- Seat for a signal tower on top of a pole.
- The pole is a stainless tube, 25 mm outside and 17 mm inside, and ends level under this part.
- The tower's base is 76 mm across and has three M4 screws on a 52 mm circle, with nuts underneath. The tower weighs 0.4 kg and stands 454 mm high.
- Its 5 mm cable goes down the pole through a rubber grommet, which needs a 12 mm hole and has a lower lip of 14 mm.
- A sleeve that catches the tower may pull with 20 N at its top.
- The part shouldn't show beyond the tower's base.
- Indoors, wiped down; 800 a year.

Little force arrives here. A pull of 20 N at 454 mm is 9 N m, or about 125 N on the worst screw. The three screws together press the tower's base on the far rim with about 210 N, 20 mm outside the pole, and that bends a 3 mm plate to about 70 MPa, a third of the yield of 304. So this is a 3 mm disc of 304, laser cut, tumbled and welded on the end of the pole.

At 66 mm it stays 5 mm inside the tower's base all round and still has nearly 5 mm of metal outside the 4.5 mm screw holes. The nuts clear the pole by more than 9 mm, so a wrench fits between.

The cable hole is 12 mm, smaller than the pole's bore. That leaves a ledge for the grommet, whose 14 mm lip sits inside the tube.

The part in build123d (millimetres):

```python
"""Pole flange."""

from math import cos, radians, sin
from typing import NamedTuple
from build123d import *

CLEAR = {2.5: 2.9, 3: 3.4, 4: 4.5, 5: 5.5, 6: 6.6, 8: 9, 10: 11, 12: 13.5, 16: 17.5}  # ISO 273
SPOT = {3: 6, 4: 8, 5: 9.5, 6: 11, 8: 14}  # counterbores
POLE_FLANGE = 66
POLE_FLANGE_T = 3
POLE_CIRCLE = 52
TOWER_CABLE_HOLE = 12


def chamfered(points):
    """The corners of a closed outline; a third number on a corner is its chamfer."""
    out = []
    for before, here, after in zip([points[-1], *points], points, [*points[1:], points[0]]):
        corner = Vector(here[:2])
        ends = [corner + (Vector(p[:2]) - corner).normalized() * here[2] for p in (before, after)] if len(here) > 2 else [corner]
        out += [(p.X, p.Y) for p in ends]
    return out


def section(points, plane=Plane.XZ):
    """A half section of (radius, z) corners, to revolve."""
    with BuildSketch(plane) as sketch:
        Polygon(*chamfered(points), align=None)
    return sketch.sketch


def ring(bore, d, z0, z1, edge=0):
    """Corners of a plain ring."""
    return [(r, z, edge) if edge and r else (r, z) for r, z in ((bore / 2, z0), (d / 2, z0), (d / 2, z1), (bore / 2, z1))]


def polar(r, angle, z=0):
    return Vector(r * cos(radians(angle)), r * sin(radians(angle)), z)


def circle(d, count, z, way=1, start=0):
    """Places on a screw circle; their z points out of the face, along +z or -z."""
    return [Pos(polar(d / 2, start + 360 * k / count, z)) * Rot(0 if way > 0 else 180, 0, 0) for k in range(count)]


class Holes(NamedTuple):
    """A pattern of like holes. Threads are drawn at their major diameter."""

    places: list
    d: float
    depth: float
    thread: float = 0  # tapped length
    spot: tuple = None  # counterbore: diameter, depth
    sink: float = 0  # countersink diameter
    reamed: bool = False
    through: bool = True
    pitch: float = 0

    core = property(lambda h: round((h.d - h.pitch) * 20) / 20 if h.thread else h.d)


def clearance(places, m, depth, spot=0):
    return Holes(places, CLEAR[m], depth, spot=(SPOT[m], spot) if spot else None)


def drill(*patterns):
    """Cuts hole patterns in the part that is being built."""
    for h in patterns:
        r, over = h.d / 2, 1
        if h.spot:
            wall = [(h.spot[0] / 2, over), (h.spot[0] / 2, -h.spot[1]), (r, -h.spot[1])]
        elif h.sink:
            wall = [(h.sink / 2 + over, over), (r, r - h.sink / 2)]
        else:
            wall = [(r, over)]
        if h.thread and not h.through:
            wall += [(r, -h.thread), (h.core / 2, -h.thread), (h.core / 2, -h.depth)]
        else:
            wall += [(r, -h.depth - h.through * 0.3)]
        tool = Solid.revolve(section([(0, over), *wall, (0, wall[-1][1])]).face(), 360, Axis.Z)
        with Locations(*h.places):
            add(tool, mode=Mode.SUBTRACT)


def make_turned(*outline, holes=()):
    """A round part, from its half section and its holes."""
    with BuildPart() as part:
        revolve(section(list(outline)), Axis.Z)
        drill(*holes)
    return part.part


def pole_screws(d=POLE_CIRCLE):
    return circle(d, 3, 0, 1, 180)


result = make_turned(*ring(TOWER_CABLE_HOLE, POLE_FLANGE, 0, POLE_FLANGE_T), holes=[clearance([p * Pos(0, 0, POLE_FLANGE_T) for p in pole_screws()], 4, POLE_FLANGE_T)])
```
